Two identical anchors hold the ends of the coil spring that keeps a saw's wire taut: one on a swinging arm, the other on the saw's frame. Each stands on a flat face; below it are four M8 threads on a 44 mm square. On the arm they start at that face; on the frame they start 45 mm lower, under a round spacer 84 mm across. With the middle of that square as datum, the spring's axis runs parallel to the face, 42 mm above it. One anchor takes an M20 bolt on that axis, the other an M20 rod, on which a nut sets the spring. The force along the axis reaches 4.4 kN. The saw works in sea water, and its moving mass should stay low. Eight are needed a year.

One block can serve both ends if the M20 thread runs right through it. At eight a year I saw it from 60 mm square bar and drill it in a jig; a welded bracket would need more work and more care for position.

6061 keeps the mass down. The thread is 60 mm long, three times its diameter, so the aluminium is strong enough for 4.4 kN.

The height is 62 mm: 42 up to the axis and 20 above it, which leaves 10 mm of metal over the thread. The M8 screws pass through the full height in 9 mm holes. They miss the M20 thread by 7.5 mm.

The force tips the block with 4,400 × 42 = 185 N m. About its front edge the rear two screws hold that with 1.8 kN each, little for M8. On the frame the same screws also hold the spacer. At its foot the force tips with 4,400 × 87 = 383 N m; about the spacer's edge, 64 mm from the rear two screws, that takes 3.0 kN each, still little for M8.

CAD program (build123d, mm):

```python
"""Tension end. One on the arm and one on the saw's frame hold the spring along x, 42 above the block's foot"""

from build123d import *

CLEAR = {3: 3.4, 4: 4.5, 5: 5.5, 6: 6.6, 8: 9, 10: 11, 12: 13.5, 16: 17.5, 20: 21}
AXLE_SCREWS = 44
WIRE_PLANE = 42
TENSION_END = (60, 60, 62)
TENSION_ROD = (20, 200)
ALONG_X = Vector(1, 0, 0)
BASE = (Align.CENTER, Align.CENTER, Align.MIN)


def grid(across, up):
    return [(x * across / 2, y * up / 2) for x in (-1, 1) for y in (-1, 1)]


def facing(at, way, x=None):
    """The place at a point whose z points along way."""
    return Location(Plane(origin=at, z_dir=way, x_dir=x))


AXLE_SPOTS = grid(AXLE_SCREWS, AXLE_SCREWS)

with BuildPart() as block:
    Box(*TENSION_END, align=BASE)
    with Locations(facing((TENSION_END[0] / 2, 0, WIRE_PLANE), ALONG_X)):
        Hole(TENSION_ROD[0] / 2)
    with Locations(Pos(0, 0, TENSION_END[2])), Locations(*AXLE_SPOTS):
        Hole(CLEAR[8] / 2)

result = block.part
```
